An outdoor robot backs on to a charging dock, where two sprung shoes press on two contacts at its rear. This part is one contact.

- Shoe: round, 10 mm across. It lands up to 20 mm to either side and 8 mm above or below the contact's centre.
- The other contact's centre is 72 mm to the side, with opposite polarity. One shoe must never touch both.
- It lies on a flat plastic block with a 10 mm hole at its centre for the lead, and M4 threads 18 mm to each side of it.
- 5 A at 48 V, daily docking, rain and dirt.
- The shoe may slide across the whole face.
- 200 a year.

The shoe's reach sets the size. Sideways it needs 20 + 5 = 25 mm from the centre, in height 8 + 5 = 13 mm. I make the plate 56 x 28 mm, which gives 28 and 14. Two such plates, 72 mm apart, leave a 16 mm gap, and a 10 mm shoe can't bridge it. The 5 mm corners still hold the shoe when both errors meet.

Copper takes solder well, so the lead is soldered to the back, over the block's hole, and no terminal stands in the shoe's way. Bare copper would tarnish in the rain; 8 µm of nickel keeps the face clean.

The shoe may slide over the screws, so they are countersunk flush. An M4 head is about 2.5 mm deep, and 4 mm plate leaves 1.5 mm beneath it. For 5 A the section is far more than enough. The laser cuts the outline, and a jig guides the countersinks.

CAD program (OpenSCAD, mm):

```openscad
// Charging contact. Its lead is soldered to its back.

$fn = 96;
eps = 0.01;

CONTACT = [56, 28, 4];
CORNER = 5;
SCREW = 4;
CLEAR = 4.5;
CONTACT_SCREWS = [CONTACT[0] / 2 - 10, -(CONTACT[0] / 2 - 10)];


module rounded_rectangle(size, r) {
    offset(r = r)
        square([size[0] - 2 * r, size[1] - 2 * r], center = true);
}

// Cutter for a countersunk screw; its head is flush with z = 0.
module countersunk(d, clear, depth) {
    translate([0, 0, -depth - eps])
        cylinder(d = clear, h = depth + 2 * eps);
    // The 90 degree cone widens by eps as it rises by eps.
    translate([0, 0, -0.62 * d])
        cylinder(r1 = d / 2, r2 = 1.12 * d + eps, h = 0.62 * d + eps);
}


difference() {
    linear_extrude(CONTACT[2])
        rounded_rectangle(CONTACT, CORNER);
    for (x = CONTACT_SCREWS)
        translate([x, 0, CONTACT[2]])
            countersunk(SCREW, CLEAR, CONTACT[2]);
}
```
